Job: pass the thrust of a lead screw's nut to the carriage that it drives.

Datum: the carriage's flat top, at the point under the screw's axis where two fixing holes are centred.
- Screw axis: 22 mm above the top, parallel to it.
- Nut: acetal, body 15 mm across and 20 long, with a 4 mm flange. Two M3 x 12 screws go through the flange, 11.5 mm above and below the axis. The flange faces the rear.
- Carriage: 12 mm thick here, with two 4.5 mm holes 14 mm apart, in a line across the screw. M4 x 20 screws come up from below, the only side left free once the head is on its shafts.
- Room: 25 mm to either side; the carriage's rear edge is 8 mm behind the holes.
- Thrust: 110 N either way with the drive stalled.
- 150 a year.

A small block milled from 6061-T6 bar is stiffer than a bent angle and holds the nut square to the screw. It is 12 mm thick, 24 wide and 39 high, and stands 2 mm inside the carriage's rear edge.

A 15 mm bore, 22 mm above the foot, takes the nut's body and centres it. The nut's screws enter M3 threads above and below, where the block has the most metal; beside the bore it has only 4.5 mm. Each M3 screw gets 8 mm of thread.

Two M4 threads, 9.5 mm deep, open in the foot, and the screws from below use 8 of them. They end well under the bore.

At 110 N the block tries to tip over its foot's edge, 6 mm from the screws: 110 x 22 / 6 = 403 N, or about 200 N on each M4, which is little for that size.

The model, in OpenSCAD:

```openscad
// Nut bracket.

$fn = 96;

PITCH = [[3, 0.5], [4, 0.7], [5, 0.8], [6, 1]];
LEAD_IN = 0.4;
LEAD_RISE = 50;
NUT_D = 15;
NUT_HOLES = 23;
BRIDGE_TOP = 28;
BRACKET_T = 12;
BRACKET_W = 24;
BRACKET_H = 39;
BRACKET_SCREWS = 14;
SIDES = [-1, 1];
eps = 0.01;

// A hole down from the origin, with a chamfered mouth if one is given.
module hole(d, depth, mouth = 0) {
    translate([0, 0, -depth])
        cylinder(h = depth + eps, d = d);
    if (mouth > 0)
        translate([0, 0, -mouth - eps])
            cylinder(h = mouth + 2 * eps, r1 = d / 2 - eps, r2 = d / 2 + mouth + eps);
}

// Blind tapped hole, drilled three pitches deeper.
module tapped(d, depth) {
    pitch = lookup(d, PITCH);
    hole(d, depth);
    hole(d - pitch, depth + 3 * pitch);
}

rise = LEAD_RISE - BRIDGE_TOP;

difference() {
    translate([-BRACKET_T / 2, -BRACKET_W / 2, 0])
        cube([BRACKET_T, BRACKET_W, BRACKET_H]);

    translate([-BRACKET_T / 2, 0, rise])
        rotate([0, -90, 0])
            hole(NUT_D, BRACKET_T + eps, LEAD_IN);

    for (s = SIDES)
        translate([-BRACKET_T / 2, 0, rise + s * NUT_HOLES / 2])
            rotate([0, -90, 0])
                hole(3, BRACKET_T + eps);

    for (s = SIDES)
        translate([0, s * BRACKET_SCREWS / 2, 0])
            rotate([180, 0, 0])
                tapped(4, 9.5);
}
```
